At the rear of a stepper motor's stator, one piece must insulate eight needle-wound coils and carry their terminals and a circuit board. We need 20,000 a year. Heights are from the stack's rear face, other sizes from the axis.

- Poles: 4 mm wide, shoe backs at 17 mm, yoke flats at 23 mm. The slots' corners have a radius of 1.5 mm between pole and shoe, and 0.5 mm at the yoke. Liners may reach 25.3 mm deep.
- Coils: from 18.2 to 21.8 mm, 6 mm high. A 2 mm needle passes between poles with 0.2 mm free a side.
- 32 knurled pins, 1 × 8 mm, pressed in: 23.4 mm out, at 4.8 and 7.9 mm to either side of each pole's middle, tips at 9.1 mm. Wire wraps take 1.9 mm of their height below the board.
- Board: 1.6 mm thick, underside at 7 mm. Its three 1.7 mm locating holes lie 23.4 mm out, at 90°, 180° and 270° from the socket, and must engage before the pins.
- Brass inserts, 4.6 mm across and 6 mm high, stand behind the four diagonal poles, 25.6 mm out.
- 75 V, 130 °C.

Pins, board and coils all need positions relative to the slots, so a single moulding in glass-filled nylon sets them together.

Liners 25 mm long with a 0.95 mm wall line the slots, and guards 7 mm high hold the coils off the bore. Between the poles stand eight towers, each with four pin holes. They are 4.4 mm high: a 1.9 mm wrap on top ends at 6.3 mm, below the board. The holes stop 1.1 mm above the steel, which sets the pin tips at 9.1 mm. They are only 0.01 mm tight, so that the towers don't split; the pins' knurl does the holding.

A rest behind each coil rises to 7 mm and carries the board. Beside the brass inserts the rests are only 1.1 mm thick, which clears them by about 0.2 mm. Three 1.6 mm pegs reach 9.6 mm, so they enter the board 0.5 mm ahead of the pins and keep it from going on turned round.

The model, in build123d:

```python
"""Terminal insulator."""

import math
from functools import cache
from build123d import *

LEAD_IN = 0.3
BELL_L = 12
SHEET_T = 0.5
STATOR_SHEETS = 102
POLES = 8
POLE_W = 4
SHOE_BACK = 17
YOKE_IN = 23
SLOT_R = 0.5
SHOE_R = 1.5  # the slot's blend between pole and shoe, which the liner follows
LINER_T, LINER_PLAY, LINER_L, LINER_DRAFT = 0.95, 0.03, 25, 0.5
BRIDGE_T, FENCE_H, GUARD_H, GUARD_W = 1, 3, 7, 11.2
TERMINAL_D = 1
TERMINAL_L = 8
TERMINAL_GRIP = 0.01
TERMINAL_X, TERMINAL_Y, TERMINAL_OUT = (-7.9, -4.8, 4.8, 7.9), 23.4, 0.5
TOWER_FROM, TOWER_OUT, TOWER_H = 3.4, 24.8, 4.4
REST_W, REST_T = 4.6, 1.1  # behind each coil the fence rises to carry the board
BOARD_PEG_D, BOARD_PEG_H, BOARD_PEG_POLES = 1.6, 2.6, (2, 4, 6)  # they enter the board before the pins, one way only
BOARD_T = 1.6
POLE_PITCH = 360 / POLES
SLOT_SLOPE = math.tan(math.radians(POLE_PITCH / 2))
STACK_L = STATOR_SHEETS * SHEET_T
STACK_END_AT = BELL_L + STACK_L
BOARD_AT = STACK_END_AT + GUARD_H
BOARD_BACK_AT = BOARD_AT + BOARD_T
TERMINAL_AT = BOARD_BACK_AT + TERMINAL_OUT - TERMINAL_L
LOW = (Align.CENTER, Align.CENTER, Align.MIN)


def slope(degrees):
    return math.tan(math.radians(degrees))


def turned(point, degrees):
    """A point of the plane, turned about the axis."""
    c, s = math.cos(math.radians(degrees)), math.sin(math.radians(degrees))
    return (point[0] * c - point[1] * s, point[0] * s + point[1] * c)


def round_the_poles(points, poles=range(POLES)):
    return [turned(point, pole * POLE_PITCH) for pole in poles for point in points]


TERMINAL_SPOTS = round_the_poles([(x, TERMINAL_Y) for x in TERMINAL_X])
BOARD_PEG_SPOTS = round_the_poles([(0, TERMINAL_Y)], BOARD_PEG_POLES)


def octagon(across, corner=0, at=0):
    with BuildSketch(Plane.XY.offset(at)) as outline:
        RegularPolygon(across / 2, POLES, major_radius=False, rotation=POLE_PITCH / 2)
        if corner:
            fillet(outline.vertices(), corner)
    return outline.sketch


def across_slot(half):
    """Points on one side of a winding slot, followed by their images on the next pole."""
    return half + [turned((-x, y), -POLE_PITCH) for x, y in reversed(half)]


def liner_line(z, wall):
    """A liner's outside (wall 0) or inside at height z, from one lip to the other; it narrows with its draft."""
    lean = -z * slope(LINER_DRAFT)
    inset = LINER_PLAY + wall + lean
    lip, side, yoke = SHOE_BACK + inset, POLE_W / 2 + inset, YOKE_IN - inset
    half = across_slot([(GUARD_W / 2 - lean, lip), (side, lip), (side, yoke)])
    return half[:3] + [(yoke * SLOT_SLOPE, yoke)] + half[3:]


def liner_section(z):
    """Its outside follows the slot's round corners, and its wall stays even round the blends at the shoes."""
    outside, inside = liner_line(z, 0), liner_line(z, LINER_T)
    with BuildSketch(Plane.XY.offset(z)) as section:
        Polygon(*outside, *reversed(inside), align=None)
        for corners, radius in ((outside[2:-2], SLOT_R), ((outside[1], outside[-2]), SHOE_R), ((inside[1], inside[-2]), SHOE_R - LINER_T)):
            fillet([section.vertices().sort_by_distance((x, y, 0))[0] for x, y in corners], radius)
    return section.sketch


def make_slot_insulator():
    """z = 0 is the stack's end face: eight liners reach in, and bridges, guards and a fence stand outside."""
    face = SHOE_BACK + LINER_PLAY
    fence = 2 * (YOKE_IN - LINER_PLAY)
    with BuildPart() as liner:
        loft([liner_section(-LINER_L), liner_section(0)], ruled=True)
    with BuildPart() as pole:
        with Locations((0, face, 0)):
            Box(POLE_W + 2 * (LINER_PLAY + LINER_T), YOKE_IN - SHOE_BACK - 2 * LINER_PLAY, BRIDGE_T, align=(Align.CENTER, Align.MIN, Align.MIN))
        with BuildSketch():
            with Locations((0, face + LINER_T)):
                Rectangle(GUARD_W, LINER_T + 2 * LINER_PLAY, align=(Align.CENTER, Align.MAX))
        extrude(amount=GUARD_H, taper=LINER_DRAFT)
    with BuildPart() as insulator:
        extrude(octagon(fence), amount=FENCE_H)
        extrude(octagon(fence - 2 * LINER_T), amount=FENCE_H, mode=Mode.SUBTRACT)
        with PolarLocations(0, POLES):
            add(pole.part)
            add(liner.part)
    return insulator.part


def tower_outline(inside, outside):
    """A tower stands across the corner between two poles."""
    near, out, far_out, far = across_slot([(TOWER_FROM, inside), (TOWER_FROM, outside)])
    return [near, (inside * SLOT_SLOPE, inside), far, far_out, (outside * SLOT_SLOPE, outside), out]


@cache
def terminal_towers():
    """What the rear insulator has beside its fence: a tower at each corner, a rest behind each coil (thin beside a brass insert), and three pegs."""
    inside = YOKE_IN - LINER_PLAY - LINER_T
    with BuildPart() as towers:
        with BuildSketch():
            with PolarLocations(0, POLES):
                Polygon(*tower_outline(inside, TOWER_OUT), align=None)
        extrude(amount=TOWER_H, taper=LINER_DRAFT)
        with BuildSketch():
            for pole in range(POLES):
                with Locations(Rot(0, 0, pole * POLE_PITCH) * Pos(0, inside)):
                    Rectangle(REST_W, REST_T if pole % 2 else TOWER_OUT - inside, align=(Align.CENTER, Align.MIN))
        extrude(amount=GUARD_H, taper=LINER_DRAFT)
        with Locations(*[(x, y, GUARD_H) for x, y in BOARD_PEG_SPOTS]):
            Cylinder(BOARD_PEG_D / 2, BOARD_PEG_H, align=LOW)
        chamfer(towers.edges().group_by(Axis.Z)[-1], LEAD_IN)
    return towers.part


with BuildPart() as insulator:
    add(make_slot_insulator())
    add(terminal_towers())
    with Locations(*[(x, y, TERMINAL_AT - STACK_END_AT) for x, y in TERMINAL_SPOTS]):
        Cylinder((TERMINAL_D - TERMINAL_GRIP) / 2, TOWER_H, align=LOW, mode=Mode.SUBTRACT)

result = insulator.part
```
